An outdoor bus bar box needs a door that covers its whole front, 1,270 × 914 mm, and swings down 180° about its bottom edge. One person lowers it, with at most 120 N at the free edge.

Shut, the inside of its face stands 6 mm in front of the body's sealing lip. The body's front flange is 20 mm behind that lip. A foam gasket, 14 mm wide, sits on the face, centred 27 mm from the edges, and pushes with 10 kPa × 12 mm × 4.13 m = 496 N.

Three hinges, at the middle and 483 mm to each side, have their pins 7 mm in from the bottom edge and 12 mm behind the outer face. Body-side arms up to 46 mm wide cross the door's edge as it opens. At each hinge a steel strip, 100 × 14 × 3 mm, lies inside the face, starting 4 mm from the edge.

Two quarter-turn latches, 960 mm apart and 56 mm from the top edge, have 22 mm barrels with flats 20 mm apart, facing up and down.

IP66, −30 to 60 °C; 800 a year.

Hand force decides the sheet. At 2 mm the door weighs about 1.25 × 2 × 7.85 = 20 kg, and its free edge takes 20 × 9.81 / 2 = 98 N when level. At 3 mm that would be 144 N, over the limit of 120.

It is a plain pan of DC01 steel, laser-cut, folded, welded at the corners and powder coated. The 24 mm skirt stiffens the edges and reaches 16 mm behind the sealing lip, so rain doesn't strike the gasket directly. It stops 4 mm short of the body's flange. The face has no other stiffener. Between latches and hinges it will bow under the gasket, and the squeeze left there has to be tested.

Three notches, 50 mm wide, let the hinge arms through with 2 mm each side. They cut the whole skirt and 5 mm of the face, so the 4 mm bend is gone too. The strips inside carry the skirt's bending across these gaps.

The latch holes are 22.5 mm with flats 20.2 mm apart, which keep the barrels from turning.

The model, in OpenSCAD:

```openscad
// Door. A pan; the long skirts lap the ends of the short ones, and the corner welds fill the bend reliefs.
// The origin is in the middle of the outer face, with z inward and y toward the hinges: the shut door's bottom edge is at +y.

$fn = 96;
eps = 0.01;

LENGTH = 1270;
HEIGHT = 914;
SHEET = 2;
BEND_R = 2;  // inside radius of the folds of body and door
FOLD = BEND_R + SHEET;
SKIRT = 24;
CORNER_GAP = 0.2;  // between the skirts
FOLD_RELIEF = 1;  // past the folds
HINGES = 3;
HINGE_PITCH = 483;
HINGE_BOLT_DX = 30;
POST_W = 14;
POST_RIM = 1;
NOTCH_PLAY = 2;
// for each arm and post, through the door's skirt and its fold
NOTCH_W = HINGE_BOLT_DX + POST_W + 2 * (POST_RIM + NOTCH_PLAY);
NOTCH_IN = FOLD + FOLD_RELIEF;
LATCH_SPAN = 960;
LATCH_IN = 56;
LATCH_HOLE = 22.5;
LATCH_HOLE_AF = 20.2;

function row(count, pitch) = [for (i = [0 : count - 1]) (i - (count - 1) / 2) * pitch];

HINGE_XS = row(HINGES, HINGE_PITCH);
LATCHES = [for (x = row(2, LATCH_SPAN)) [x, LATCH_IN - HEIGHT / 2]];

// rectangle standing on the x axis, with its lower corners rounded
module round_bottom(width, height, r) {
    hull() {
        for (s = [-1, 1])
            translate([s * (width / 2 - r), r])
                circle(r);
        translate([-width / 2, r])
            square([width, height - r]);
    }
}

module pan_profile(span) {
    difference() {
        round_bottom(span, SKIRT, FOLD);
        translate([0, SHEET])
            round_bottom(span - 2 * SHEET, SKIRT, BEND_R);
    }
}

module skirts() {
    translate([0, 0, FOLD])
        linear_extrude(SKIRT - FOLD) {
            for (s = [-1, 1]) {
                translate([0, s * (HEIGHT - SHEET) / 2])
                    square([LENGTH, SHEET], center = true);
                translate([s * (LENGTH - SHEET) / 2, 0])
                    square([SHEET, HEIGHT - 2 * (SHEET + CORNER_GAP)], center = true);
            }
        }
}

module hinge_notch() {
    translate([0, 0, -eps])
        linear_extrude(SKIRT + 2 * eps)
            offset(r = FOLD_RELIEF)
                square([NOTCH_W - 2 * FOLD_RELIEF, 2 * (NOTCH_IN - FOLD_RELIEF)], center = true);
}

// standard quarter-turn cut-out, 22.5 with flats 20.2
module latch_hole() {
    translate([0, 0, -eps])
        linear_extrude(SHEET + 2 * eps)
            intersection() {
                circle(d = LATCH_HOLE);
                square([LATCH_HOLE + 1, LATCH_HOLE_AF], center = true);
            }
}

// drawn as folded, without the weld metal that seals its corners
module door() {
    difference() {
        union() {
            rotate([90, 0, 90])
                linear_extrude(LENGTH - 2 * (FOLD + FOLD_RELIEF), center = true)
                    pan_profile(HEIGHT);
            rotate([90, 0, 0])
                linear_extrude(HEIGHT - 2 * (FOLD + FOLD_RELIEF), center = true)
                    pan_profile(LENGTH);
            skirts();
        }
        // the hinge arms pass through these, and the skirt drains by them
        for (x = HINGE_XS)
            translate([x, HEIGHT / 2, 0])
                hinge_notch();
        for (p = LATCHES)
            translate(p)
                latch_hole();
    }
}

door();
```
